We need the lower body of a bench hot plate: it carries the mains parts and the operator's panel, and stands on four M4 rubber feet under 8.7 kg. Datum: on its underside, midway between the sides and 113 mm ahead of the rear face, y to the rear, z up.

A cover closes the top and sides: 227.6 mm between its walls, top underside at z = 128.8, rear edge at y = 113. Its front edges lean back 10°, from y = -136 at the foot to -113 at the top. On each side it is held by M3 screws at (y, z) = (-117.2, 18), (-100.5, 113), (-103, 7.5), (93, 7.5), (105.5, 18) and (105.5, 113).

The panel takes a controller (45 +0.6 mm square) and a 19 mm button. The rear takes a C14 inlet, 27.5 × 32 mm, with M3 screws 40 mm apart. Relays, heat sink and terminals screw to the floor, which also takes two pressed-in M4 earth studs, and cooling air enters there. 300 a year.

Front, floor and rear are one blank of 1.2 mm DC01, laser cut, folded and powder coated. That leaves the top and sides open for wiring. It is 226.8 mm wide, so 0.4 mm a side remains for two coats and the scatter of the bends.

The front leans 10° like the cover's edge and lies 8 mm behind it. Side flanges 15 mm deep run along all three panels and carry the clinch nuts for the cover screws, in 4.2 mm holes. They are mitred with a 1.2 mm gap where they meet at the floor. Flanges at the top of front and rear lie under the cover's top.

The controller hole is 45.3 mm square and the button hole 19.4 mm, because the coat narrows each by about 0.2 mm; the first then stays inside its tolerance. The holes for clinch nuts and earth studs, and the sheet around them, must be masked: narrowed as much, they would not take the nuts and studs, and the earth needs bare metal. Twelve floor slots of 62 × 2 mm, six near each side, let air in.

CAD program (build123d, mm):

```python
"""Chassis."""

from math import radians, tan
from build123d import *

CLEAR = {3: 3.4, 4: 4.5, 5: 5.5}  # clearance hole by thread
CLINCH_HOLE = {3: 4.2, 4: 5.4}
BASE_W, BASE_D, BASE_H = 230, 226, 130  # the depth is that of the top
SHEET = 1.2
SLOPE = 10
RECESS = 8  # front panel behind the cover's edge
FOOT_PLACES = [(x, y) for x in (-85, 85) for y in (-95, 102)]
FLANGE, MITRE_GAP = 15, 1.2
COVER_GAP = 0.4
SCREW_IN = 7.5  # cover screws from the chassis' faces
WALL_SCREW_ZS, FLOOR_SCREW_YS = (18, 113), (-103, 93)
SLOT_L = 62
SLOT_W = 2
INTAKE_AT, INTAKE_PITCH, INTAKE_ROWS = (89, -45), 6, 6  # floor slots at both sides, under no live part
CONTROL_X = 40  # controller to the left of the middle, button to the right
CONTROLLER_CUT = 45.3  # IEC 61554, 45 +0.6/-0
BUTTON_HOLE = 19.4
INLET_X, INLET_Z, INLET_CUT, INLET_PITCH = 65, 45, (27.5, 32), 40  # IEC 60320 C14 with fuse
SINK_AT = (-44, 58)
SINK_SCREWS = [(-10, -15), (10, 15)]
POWER_RELAY_AT = (24, 60)
POWER_RELAY_PITCH = 60
STRIP_AT = (75, 20)
STRIP_PITCH = 11.5
TIE_MOUNTS = [(45, -15), (62, -45)]
FLOOR_EARTHS = [(97, 50), (55, 55)]
LEAN = tan(radians(SLOPE))
REAR = BASE_D / 2
NOSE = -BASE_D / 2 - BASE_H * LEAN
CHASSIS_W, CHASSIS_H = BASE_W - 2 * (SHEET + COVER_GAP), BASE_H - SHEET
STRIP_SCREWS = [(STRIP_AT[0] + s * STRIP_PITCH / 2, STRIP_AT[1]) for s in (-1, 1)]
EAR_SCREWS = [(POWER_RELAY_AT[0], POWER_RELAY_AT[1] + s * POWER_RELAY_PITCH / 2) for s in (-1, 1)] + TIE_MOUNTS


def panel_y(z):
    """The front panel's outer face, z above the underside of the base."""
    return NOSE + RECESS + z * LEAN


COVER_SCREWS = ([(panel_y(z) + SCREW_IN, z) for z in WALL_SCREW_ZS] + [(y, SCREW_IN) for y in FLOOR_SCREW_YS]
                + [(REAR - SCREW_IN, z) for z in WALL_SCREW_ZS])
PANEL = Pos(0, panel_y(BASE_H / 2), BASE_H / 2) * Rot(90 - SLOPE, 0, 0)
INLET_SEAT = Pos(INLET_X, REAR, INLET_Z) * Rot(90, 180, 0)


def folded(points, t, radius):
    """Section of a sheet whose outer face runs anticlockwise through the points."""
    with BuildSketch() as section:
        with BuildLine():
            Polyline(*points)
            offset(amount=t, side=Side.LEFT, kind=Kind.INTERSECTION)
        make_face()
        for corner in points[1:-1]:
            fillet(section.vertices().sort_by_distance(corner)[1], radius)
            fillet(section.vertices().sort_by_distance(corner)[0], radius + t)
    return section.sketch


def channel(width, height, t):
    return folded([(-width / 2, height), (-width / 2, 0), (width / 2, 0), (width / 2, height)], t, t)


toe, brow, bend = panel_y(0), panel_y(CHASSIS_H), 2 * SHEET
corners = [Vector(0, brow, CHASSIS_H), Vector(0, toe, 0), Vector(0, REAR, 0), Vector(0, REAR, CHASSIS_H)]
profile = folded([(brow + FLANGE, CHASSIS_H), *[(c.Y, c.Z) for c in corners], (REAR - FLANGE, CHASSIS_H)], SHEET, SHEET)
flanges = channel(CHASSIS_W, FLANGE, SHEET)
relief = 3.5 * SHEET
with BuildPart() as chassis:
    with BuildSketch(Plane.YZ):
        add(profile)
    extrude(amount=CHASSIS_W / 2 - bend, both=True)
    for start, stop in zip(corners, corners[1:]):  # side flanges of front, floor and rear
        way = (start - stop).normalized()
        with BuildSketch(Plane(stop + way * relief, x_dir=(1, 0, 0), z_dir=way)):
            add(flanges)
        extrude(amount=(stop - start).length - 2 * relief, dir=way)
    with BuildSketch(Plane.YZ):
        for y, angle in ((toe, (90 - SLOPE) / 2), (REAR, 135)):  # mitres
            with Locations(Pos(y, 0) * Rot(0, 0, angle) * Pos(relief + FLANGE, 0)):
                Rectangle(2 * FLANGE, MITRE_GAP)
        with Locations(COVER_SCREWS):
            Circle(CLINCH_HOLE[3] / 2)
    extrude(amount=BASE_W, both=True, mode=Mode.SUBTRACT)
    with BuildSketch(Plane(PANEL)):
        with Locations((-CONTROL_X, 0)):
            Rectangle(CONTROLLER_CUT, CONTROLLER_CUT)
        with Locations((CONTROL_X, 0)):
            Circle(BUTTON_HOLE / 2)
    extrude(amount=-SHEET, mode=Mode.SUBTRACT)
    with BuildSketch(Plane(INLET_SEAT)):
        RectangleRounded(*INLET_CUT, 2)
        with GridLocations(INLET_PITCH, 0, 2, 1):
            Circle(CLINCH_HOLE[3] / 2)
    extrude(amount=-SHEET, mode=Mode.SUBTRACT)
    with BuildSketch():
        with Locations(FOOT_PLACES):
            Circle(CLINCH_HOLE[4] / 2)
        with Locations(SINK_AT), Locations(SINK_SCREWS):
            Circle(CLEAR[4] / 2)
        with Locations(STRIP_SCREWS + EAR_SCREWS):
            Circle(CLEAR[3] / 2)
        with Locations(FLOOR_EARTHS):
            Circle(4 / 2)
        with Locations([(s * INTAKE_AT[0], INTAKE_AT[1]) for s in (-1, 1)]), GridLocations(INTAKE_PITCH, 0, INTAKE_ROWS, 1):
            SlotOverall(SLOT_L, SLOT_W, rotation=90)
    extrude(amount=SHEET, mode=Mode.SUBTRACT)

result = chassis.part
```
